Servo motors on a robot carry their position sensor at the rear end. The cap protects the sensor's board and holds it in place.

Datum: the motor's flat rear face, on the shaft axis.

- The rear face has a raised lip, 166 mm inside and 2 high. Screws may go into the face at 76 mm radius or so.
- A magnet on the shaft ends 7 mm behind the face. The board, 56 across and 1.6 thick, must be centred on it with a 3 mm gap.
- The board has two holes, 44 mm apart across its middle, for 2.9 mm tapping screws.
- An M12 x 1 signal connector enters from the side, 14 mm behind the face.
- Card dust and a warm motor; flame-retardant.
- 240 a year.

The board's distance from the magnet is the size that counts, so the cap itself carries the board. Two bosses hang from its roof and end 11.6 mm from the joint. The board lies against them, with its near side at 10 and the gap at 3 mm.

The cap is 165.6 across, so the motor's lip centres it with 0.2 mm of play all round and covers the joint against dust. It is 32 high with 3 mm walls, and its roof has a round dish 4 deep. PC-ABS V0 suits the heat and the fire rule, and 240 a year suits a simple mould.

Four M4 screws sit in scallops open to the outside, so the mould needs no slides there and the heads stay within the motor's diameter. The M12 x 1 thread is cut through the side wall after moulding, for the same reason. The bosses have 2.3 mm holes for the tapping screws.

The part in build123d (millimetres):

```python
"""Large encoder cap."""

import math
from collections import defaultdict, namedtuple
from build123d import *

PX = (1, 0, 0)
PY = (0, 1, 0)
NY = (0, -1, 0)
PZ = (0, 0, 1)
NZ = (0, 0, -1)
PITCH = {3: 0.5, 4: 0.7, 5: 0.8, 6: 1, 8: 1.25, 10: 1.5, 12: 1.75, 16: 2, 20: 2.5}
TAP_DRILL = {3: 2.5, 4: 3.3, 5: 4.2, 6: 5, 8: 6.8, 10: 8.5, 12: 10.2, 16: 14, 20: 17.5}
CLEARANCE = {3: 3.4, 4: 4.5, 5: 5.5, 6: 6.6, 8: 9, 10: 11, 12: 13.5, 16: 17.5, 20: 22}
COUNTERBORE = {3: 6.5, 4: 8, 5: 10, 6: 11, 8: 15, 10: 18, 12: 20, 16: 26, 20: 33}
DRAFT = 1.2
ON_TOP, BELOW = (Align.CENTER, Align.CENTER, Align.MIN), (Align.CENTER, Align.CENTER, Align.MAX)
Holes = namedtuple("Holes", "at out d depth kind size sink pitch through", defaults=(False,))
Seat = namedtuple("Seat", "at out d depth lead", defaults=(0,))
Pad = namedtuple("Pad", "at out corners stock", defaults=(12,))
Window = namedtuple("Window", "at out corners depth")
Rebate = namedtuple("Rebate", "at out inner d depth")


def tapped(at, out, size, depth, fine=None):
    return Holes(at, out, size - fine if fine else TAP_DRILL[size], depth, "tap", size, 0, fine or PITCH[size])


def through(holes):
    return holes._replace(through=True)


def clear(at, out, size, depth, sink=0):
    """Screw holes; at is where the heads bear, at the foot of a counterbore that is sink high."""
    return Holes(at, out, CLEARANCE[size], depth, "drill", size, sink, 0)


def drilled(at, out, d, depth):
    return Holes(at, out, d, depth, "drill", 0, 0, 0)


def polar(radius, angle):
    return radius * math.cos(math.radians(angle)), radius * math.sin(math.radians(angle))


def across(at, out):
    """The plane through at, square to an axis; sketches on it are in (x, y), (x, z) or (y, z)."""
    return Plane(at, *((PX, PZ) if out[2] else (PX, NY) if out[1] else (PY, PX)))


def spots(at, out, places):
    return [tuple(across(at, out).from_local_coords(p)) for p in places]


def hull(corners, grow=0):
    """The face inside a band laid anticlockwise round the circles (u, v, radius)."""
    circles = [(Vector(u, v), r + grow) for u, v, r in corners]
    if len(circles) == 1:
        return Face(Wire.make_circle(circles[0][1], Plane(circles[0][0])))
    pairs = list(zip(circles, circles[1:] + circles[:1]))
    normals = [math.degrees(math.atan2((q - p).Y, (q - p).X) - math.acos((r - s) / (q - p).length)) for (p, r), (q, s) in pairs]
    edges = []
    for k, ((p, r), (q, s)) in enumerate(pairs):
        wrap = (normals[k] - normals[k - 1]) % 360
        edges.append(Edge.make_three_point_arc(*(p + Vector(polar(r, normals[k] - wrap * part)) for part in (1, 0.5, 0))))
        edges.append(Edge.make_line(p + Vector(polar(r, normals[k])), q + Vector(polar(s, normals[k]))))
    return Face(Wire(edges))


def broken(outline):
    """The outline with each corner (u, v, chamfer) broken."""
    points = []
    for k, (u, v, *size) in enumerate(outline):
        if size and size[0]:
            for a, b, *_ in (outline[k - 1], outline[(k + 1) % len(outline)]):
                part = size[0] / math.hypot(a - u, b - v)
                points.append((u + (a - u) * part, v + (b - v) * part))
        else:
            points.append((u, v))
    return points


def polygon(outline):
    return Face(Wire.make_polygon(broken(outline)))


def turn(outline, at=(0, 0, 0), out=PZ, mode=Mode.ADD):
    """Revolves an outline of (radius, height) about the axis out."""
    plane = Plane(at, z_dir=out)
    revolve(Plane(at, plane.x_dir, -plane.y_dir) * polygon(outline), Axis(at, out), mode=mode)


def sleeve(bore, outside, z0, z1, lead=0):
    """The outline of a plain ring."""
    return [(bore / 2, z0, lead), (outside / 2, z0, lead), (outside / 2, z1, lead), (bore / 2, z1, lead)]


def prism(face, at, out, length, mode=Mode.ADD):
    extrude(across(at, out) * face, length, dir=out, mode=mode)


def drafted(corners, at, out, length, edge=0, draft=DRAFT):
    """A cast boss that tapers away from the plane through at, with its far edge rounded."""
    foot = across(at, out) * hull(corners)
    boss = Solid.extrude_taper(foot if foot.normal_at().dot(Vector(out)) > 0 else -foot, Vector(out) * length, draft)
    return boss.fillet(edge, boss.faces().sort_by(Axis(at, out))[-1].edges()) if edge else boss


def machine(features):
    """Cuts faces, windows, seats and holes into the part that is being built."""
    for f in features:
        if isinstance(f, Pad):
            prism(hull(f.corners), f.at, f.out, f.stock, Mode.SUBTRACT)
        elif isinstance(f, Window):
            prism(hull(f.corners), f.at, f.out, -f.depth, Mode.SUBTRACT)
        elif isinstance(f, Rebate):
            turn(sleeve(f.inner, f.d, -f.depth, 0), f.at, f.out, Mode.SUBTRACT)
        elif isinstance(f, Seat):
            r = f.d / 2
            turn([(0, 0), *([(r + f.lead, 0), (r, -f.lead)] if f.lead else [(r, 0)]), (r, -f.depth), (0, -f.depth)], f.at, f.out, Mode.SUBTRACT)
        else:
            with Locations(*(Plane(p, z_dir=f.out) for p in f.at)):
                Cylinder(f.d / 2, f.depth + 3 * f.pitch, align=BELOW, mode=Mode.SUBTRACT)
                if f.kind == "tap":
                    Cylinder(f.size / 2, f.depth, align=BELOW, mode=Mode.SUBTRACT)
                if f.sink:
                    Cylinder(COUNTERBORE[f.size] / 2, f.sink, align=ON_TOP, mode=Mode.SUBTRACT)


Hood = namedtuple("Hood", "corners height edge screws ways scallops size dimple", defaults=((), False, 5, 0))
MOULD_DRAFT, SHUT_OFF, HOOD_WALL, HOOD_FLOOR, DIMPLE = 1.1, 3.5, 3, 4, 4
HOOD_FILLET = HOOD_WALL / 2


def creases(part):
    """The edges above z = 0 at which two faces meet at an angle."""
    sides = defaultdict(list)
    for face in part.faces():
        for edge in face.edges():
            sides[edge].append(face.normal_at(edge @ 0.5))
    return [edge for edge, normals in sides.items() if normals[0].get_angle(normals[-1]) > 10 and (edge @ 0.5).Z > 0.01]


def hood_shape(hood, wall=0):
    """A cover's outside, or the room within its wall."""
    top, well = hood.height - wall, COUNTERBORE[hood.size] / 2 + 0.8 * wall
    with BuildPart() as shape:
        add(drafted([(u, v, r - wall) for u, v, r in hood.corners], (0, 0, 0), PZ, top, hood.edge - wall, MOULD_DRAFT))
        for u, v in hood.screws:
            far = Vector(u, v) + Vector(u, v).normalized() * 20
            add(drafted([(u, v, well), *[(far.X, far.Y, well + 4)] * hood.scallops], (0, 0, 0 if wall else HOOD_FLOOR), PZ, hood.height, draft=-MOULD_DRAFT), mode=Mode.SUBTRACT)
        if hood.dimple:
            turn([(0, top - DIMPLE), (hood.dimple + wall / 2 - DIMPLE, top - DIMPLE), (hood.dimple + wall / 2, top), (0, top)], mode=Mode.SUBTRACT)
        if wall:
            fillet(creases(shape.part), HOOD_FILLET)
        elif hood.dimple:
            fillet(shape.edges().filter_by_position(Axis.Z, top - DIMPLE - 0.01, top - DIMPLE + 0.01).sort_by(SortBy.LENGTH)[-1], HOOD_FILLET)
    return shape.part


def hood_screws(hood):
    """ISO 273 coarse, for the moulding's shrinkage."""
    return clear(spots((0, 0, HOOD_FLOOR), PZ, hood.screws), PZ, hood.size, HOOD_FLOOR)._replace(d=hood.size + 0.8)


def notch(at, out, wide, high, deep=12):
    r, flare = min(wide, high) / 3, high * math.tan(math.radians(SHUT_OFF))
    return Window((*at, 0), out, [(r - wide / 2 - flare, -r, r), (wide / 2 + flare - r, -r, r), (wide / 2 - r, high - r, r), (r - wide / 2, high - r, r)], deep)


def make_hood(hood, cuts=()):
    with BuildPart() as cover:
        add(hood_shape(hood))
        add(hood_shape(hood, HOOD_WALL), mode=Mode.SUBTRACT)
        machine([*(notch(*way) for way in hood.ways), hood_screws(hood), *cuts])
    return cover.part


Key = namedtuple("Key", "wide high long sunk")  # DIN 6885 A
Motor = namedtuple("Motor", "flange corner spigot pcd screw body shield tie stator bore seat bearing seal end end_long end_screw key brake")
LARGE = Motor(174, 232, 114.3, 200, 12, 160, 170, 5, 140, 104, 34, (30, 62, 16), 42, 24, 50, 8, Key(8, 7, 36, 4), 116)  # 25 Nm, 75 peak
SHIELD_Z = -208
CAP_Z = -240
BOARD_Z = -218
BOARD_T = 1.6
BOARD_SCREWS = [(0, -22), (0, 22)]
SIGNAL_Z = -222
SHIELD_RIM = 2
CAP_DIMPLE = 0.27


def tie_pcd(m):
    return (m.stator + m.shield) / 2


def cap_hood(m):
    """The encoder cap; its own z points away from the motor."""
    return Hood([(0, 0, m.shield / 2 - SHIELD_RIM - 0.2)], SHIELD_Z - CAP_Z, 6, [polar(tie_pcd(m) / 2 - 1, 22.5 + 90 * k) for k in range(4)], (), True, 4, CAP_DIMPLE * m.shield)


def signal_x(m):
    return m.shield / 2 - SHIELD_RIM - 0.3


def signal_thread(m):
    return through(tapped([(signal_x(m), 0, SHIELD_Z - SIGNAL_Z)], PX, 12, HOOD_WALL + 1, 1))


def cap_moulding(m):
    hood, seat = cap_hood(m), SHIELD_Z - BOARD_Z + BOARD_T
    with BuildPart() as cap:
        add(make_hood(hood))
        for place in BOARD_SCREWS:
            add(drafted([(*place, 3.2)], (0, 0, hood.height - DIMPLE - 1), NZ, hood.height - DIMPLE - 1 - seat, draft=MOULD_DRAFT))
        machine([drilled(spots((0, 0, seat), NZ, BOARD_SCREWS), NZ, 2.3, 13)])
    return cap.part


m = LARGE

with BuildPart() as cap:
    add(cap_moulding(m))
    machine([signal_thread(m)])

result = cap.part
```
